A server sled needs the lower half of its port face. Datum: the sled's lower left front corner, x right, y rear, z up, mm.

- It stands in a tray: floor top z=1, inner walls x=1 and 166.2, the right one stepping in to 162.2 above z=32.5. At y<10 the tray's right side is cut away above z=31.5, step and all. The bay's guide runs outside the step, x>163.2, z>33.5.
- Flush 2.5 rivets: floor y=5.5, x=32, 66, 125; walls y=5, left z=34, right z=8 and 27.3.
- Ports (x,z), size: alarm (7.4,8.8) 9.2 square; micro-USB (19.5,7.3) (153,7.3) 7.5x2.6; buttons (29.8,9.6) 8 square, (40,9.6) round 4.8; display (78.7,9.3) 8.1x5.2; RJ45 (96.6,9.1) 17.6x11.6; USB (135.7,10.2) (135.7,18.7) 13.1x5.7.
- SFP openings 15.25x10.4 at z=27.3, x=43.3, 62.35, 81.4, 100.45; two lamps under each, ±5.5, z=21.6.
- Bezel holes 3.2 at (x,z) (7.7,30.3) and (158.4,30.3).
- Panel above starts at z=41.2; 1 mm foam between, squeezed 30–45%. Its tab, 6x0.8, drops at (20,7).
- A latch hook passes at x 44–48, z 2.3–5.2, and catches to x=50.5.
- A tag (x 5–21, to z=2.4) and a lever (x>147, to z=3) pass underneath.
- Air enters here; vents at most 5 wide. 12,000 yearly.

The face is mostly holes, so it is pierced over several stations of a progressive die from galvanised steel 0.8. The coating keeps the metal conductive at the foam and the rivets.

Each port opening is 0.6 larger than its port, 0.3 a side. The SFP openings keep the size given, since they squeeze the cages' fingers. The lamps' openings, 2.2 x 4, run 1.5 up into them, which leaves the outermost lower fingers a little under half of their edge. What remains is filled with 4 mm square vents at 5 pitch. That leaves webs of 1.0 between vents, wider than the sheet is thick, and corners of 0.8 radius. Beside some ports the webs are about 0.85, and over the hook's notch 0.8, just as wide as the sheet is thick. Half vents fill the places where a whole one would meet a port.

Tabs bent to the rear lie on the tray's floor and walls and take the rivets. Only the one at the upper right takes none: it fills the cut in the tray's step, its outer face in line with the step's at x = 163.2. The top edge is bent back at z = 40.6, which presses the 1 mm foam to 0.6; a slot in it takes the upper panel's tab.

The lower edge is notched from x = 42.7 to 48.5 for the hook, which then holds 2 mm behind the sheet. It is also raised over the tag and the lever.

The part in FreeCAD (millimetres):

```python
"""Lower panel."""

import math

import FreeCAD as App
import Part
from FreeCAD import Vector

WIDTH = 167.2
THICK, THIN = 1.0, 0.8  # the tray's sheet; this panel's sheet
LEDGE = 33.5
LEDGE_IN = 4
SEAM, SEAM_GAP, TAB, RIVET_Y = 41.2, 0.6, 9.5, 5  # the seam between the two panels holds a gasket
RIVET_HOLE = 2.6
LOWER_RIGHT_RIVETS = [(RIVET_Y, 8), (RIVET_Y, 27.3)]
LOWER_LEFT_RIVETS = [(RIVET_Y, 34)]
FLOOR_RIVETS = [(x, 5.5) for x in (32, 66, 125)]
FACE_KEY, FACE_KEY_W = (20, 7), 6  # (x, y) of the tab that drops from the upper panel into the lower one
VENT = 4
VENT_R = 0.8
VENT_PITCH = 5
LOWER_VENTS = [((5.1, 34.9), ["  ##", "  ##", "####", "####", "  ##"]),
               ((25.6, 36.75), ["=", "#", "#", "#", "##########", "    ######", "    ^^^###"]),
               ((31.6, 36.75), ["==========================",
                               "^               ^########",
                               "                 #^^#####vv",
                               "                ##v    ####",
                               "               >###<   ####",
                               "               >###<   <  #",
                               "               >###<   <  #"]),
               ((32.6, 21.75), [">"])]
BEZEL_HOLE = 3.2
BOARD_Z = 4
BOARD_T = 2
CARD_T = 1.6
BOARD_TOP = BOARD_Z + BOARD_T
ALARM, ALARM_SIZE = (7.4, 8.8), 9.2
MICRO_USB, MICRO_SIZE = [(19.5, 7.3), (153, 7.3)], (7.5, 2.6)
POWER_KEY = (29.8, 9.6)
POWER_KEY_SIZE = 8
ID_KEY = (40, 9.6)
ID_KEY_D = 4.8
DISPLAY, DISPLAY_SIZE = (78.7, 9.3), (8.1, 5.2)
JACK = (96.6, 9.1)
JACK_SIZE = (17.6, 11.6)
USB_X, USB_Z, USB_SIZE = 135.7, (10.2, 18.7), (13.1, 5.7)
NET_POST = 15
SFP_WALL = 0.25
SFP_BORE = (14, 8.95)
NET_Z = BOARD_TOP + NET_POST
SFP_X = [43.3 + 19.05 * i for i in range(4)]
SFP_Z = NET_Z + CARD_T + SFP_WALL + SFP_BORE[1] / 2
SFP_LAMPS = [x + side * 5.5 for x in SFP_X for side in (-1, 1)]
SFP_OPENING, PORT_PLAY = (15.25, 10.4), 0.6  # the opening is the SFP standard's, and squeezes the cage's fingers
HOOK_SLOT = (42.7, 48.5)
HOOK_SLOT_TOP = 5.95
TAG_X = 13
TAG_W = 16

X, Y, Z = Vector(1, 0, 0), Vector(0, 1, 0), Vector(0, 0, 1)


def edges_along(shape, axis):
    """Straight edges of a block that run parallel to the axis."""
    return [e for e in shape.Edges if abs(e.tangentAt(e.FirstParameter).dot(axis)) > 0.99]


def fold(plane, corner, legs, length):
    """Sheet bent at a right angle; the signed legs run from the outer corner along the plane's x and y."""
    a, b = legs
    tx, ty = math.copysign(THIN, a), math.copysign(THIN, b)
    u, v = plane
    s = math.sqrt(0.5)

    def at(x, y):
        return Vector(*corner) + u * x + v * y

    profile = Part.Wire([
        Part.LineSegment(at(a, 0), at(2 * tx, 0)).toShape(),
        Part.Arc(at(2 * tx, 0), at(2 * tx * (1 - s), 2 * ty * (1 - s)), at(0, 2 * ty)).toShape(),
        Part.LineSegment(at(0, 2 * ty), at(0, b)).toShape(),
        Part.LineSegment(at(0, b), at(tx, b)).toShape(),
        Part.LineSegment(at(tx, b), at(tx, 2 * ty)).toShape(),
        Part.Arc(at(tx, 2 * ty), at(tx * (2 - s), ty * (2 - s)), at(2 * tx, ty)).toShape(),
        Part.LineSegment(at(2 * tx, ty), at(a, ty)).toShape(),
        Part.LineSegment(at(a, ty), at(a, 0)).toShape(),
    ])
    return Part.Face(profile).extrude(u.cross(v) * length)


def openings(places, size, radius):
    """Cutters for rectangular openings with round corners in the face."""
    w, h = size
    block = Part.makeBox(w, THIN, h, Vector(-w / 2, 0, -h / 2))
    block = block.makeFillet(radius, edges_along(block, Y))
    return [block.translated(Vector(x, 0, z)) for x, z in places]


def round_holes(places, direction, diameter):
    """Cutters for round holes through one sheet."""
    return [Part.makeCylinder(diameter / 2, THIN, Vector(*place), direction) for place in places]


def cut_vents(body, corner, rows):
    half, shift = VENT / 2, VENT / 4
    kinds = {"#": (0, 0, VENT, VENT), "=": (0, -SEAM_GAP / 2, VENT, VENT - SEAM_GAP),
             "^": (0, shift, VENT, half), "v": (0, -shift, VENT, half), "<": (-shift, 0, half, VENT), ">": (shift, 0, half, VENT)}
    for kind, (dx, dz, *size) in kinds.items():
        places = [(corner[0] + i * VENT_PITCH + dx, corner[1] - j * VENT_PITCH + dz)
                  for j, row in enumerate(rows) for i, c in enumerate(row) if c == kind]
        if places:
            body = body.cut(openings(places, size, VENT_R))
    return body


bend = 2 * THIN
left, right, step = THICK, WIDTH - THICK, WIDTH - LEDGE_IN
foot, top = THICK + bend, SEAM - SEAM_GAP

# face
outline = [(left + 0.2, THICK), (TAG_X - TAG_W / 2 - 0.2, THICK), (TAG_X - TAG_W / 2 - 0.2, foot + 0.1), (23, foot + 0.1), (23, foot),
           (73.2, foot), (73.2, THICK), (106.8, THICK), (106.8, foot), (143, foot), (143, 3.6),
           (right - bend, 3.6), (right - bend, LEDGE - 1), (step - bend, LEDGE - 1), (step - bend, top - bend),
           (left + bend, top - bend), (left + bend, 28), (left + 0.2, 28)]
outline.append(outline[0])
panel = Part.Face(Part.makePolygon([Vector(x, 0, z) for x, z in outline])).extrude(Y * THIN)

hook_slot = Part.makeBox(HOOK_SLOT[1] - HOOK_SLOT[0], THIN, HOOK_SLOT_TOP - THICK, Vector(HOOK_SLOT[0], 0, THICK))
hook_slot = hook_slot.makeFillet(0.3, [e for e in edges_along(hook_slot, Y) if e.CenterOfMass.z > HOOK_SLOT_TOP - 0.01])
panel = panel.cut(hook_slot)

# floor tabs and top flange
for start, end in ((24, 41.5), (51, 72), (108, 142)):
    panel = panel.fuse(fold((Y, Z), (start, 0, THICK), (TAB, 4 - THICK), end - start))
panel = panel.fuse(fold((Y, Z), (left + bend + 0.4, 0, top), (6.5, 37 - top), step - left - 2 * bend - 0.8))

# slot for the upper panel's tab
key_x, key_y = FACE_KEY
pad_w, slot_w, slot_d = FACE_KEY_W + 4.6, FACE_KEY_W + 0.8, THIN + 0.5
pad = Part.makeBox(pad_w, 6, THIN, Vector(key_x - pad_w / 2, key_y - 3, top - THIN))
panel = panel.fuse(pad.makeFillet(1, edges_along(pad, Z))).removeSplitter()
slot = Part.makeBox(slot_w, slot_d, THIN, Vector(key_x - slot_w / 2, key_y - slot_d / 2, top - THIN))
panel = panel.cut(slot.makeFillet(0.3, edges_along(slot, Z)))

# side tabs
for tab in (fold((X, Y), (left, 0, 29.2), (5 - left, TAB), 38.8 - 29.2),
            fold((X, Y), (right, 0, 4), (162 - right, TAB), LEDGE - 2.2 - 4),
            fold((X, Y), (step, 0, LEDGE + 0.2), (159 - step, TAB), 38.8 - LEDGE - 0.2)):
    panel = panel.fuse(tab)
panel = panel.removeSplitter()

for corner, rows in LOWER_VENTS:
    panel = cut_vents(panel, corner, rows)

# bezel holes and ports
panel = panel.cut(round_holes([(7.7, 0, 30.3), (158.4, 0, 30.3)], Y, BEZEL_HOLE))
for places, size in (([ALARM], (ALARM_SIZE,) * 2), (MICRO_USB, MICRO_SIZE), ([POWER_KEY], (POWER_KEY_SIZE,) * 2), ([DISPLAY], DISPLAY_SIZE),
                     ([JACK], JACK_SIZE), ([(USB_X, z) for z in USB_Z], USB_SIZE)):
    panel = panel.cut(openings(places, (size[0] + PORT_PLAY, size[1] + PORT_PLAY), 0.4))
panel = panel.cut(round_holes([(ID_KEY[0], 0, ID_KEY[1])], Y, ID_KEY_D + PORT_PLAY))
panel = panel.cut(openings([(x, SFP_Z) for x in SFP_X], SFP_OPENING, 0.4))
panel = panel.cut(openings([(x, NET_Z + 0.6) for x in SFP_LAMPS], (2.2, 4), 1))

# rivet holes
panel = panel.cut(round_holes([(x, y, THICK) for x, y in FLOOR_RIVETS], Z, RIVET_HOLE))
panel = panel.cut(round_holes([(left, y, z) for y, z in LOWER_LEFT_RIVETS], X, RIVET_HOLE))
panel = panel.cut(round_holes([(right - THIN, y, z) for y, z in LOWER_RIGHT_RIVETS], X, RIVET_HOLE))

result = panel.removeSplitter()
Part.show(result)
```
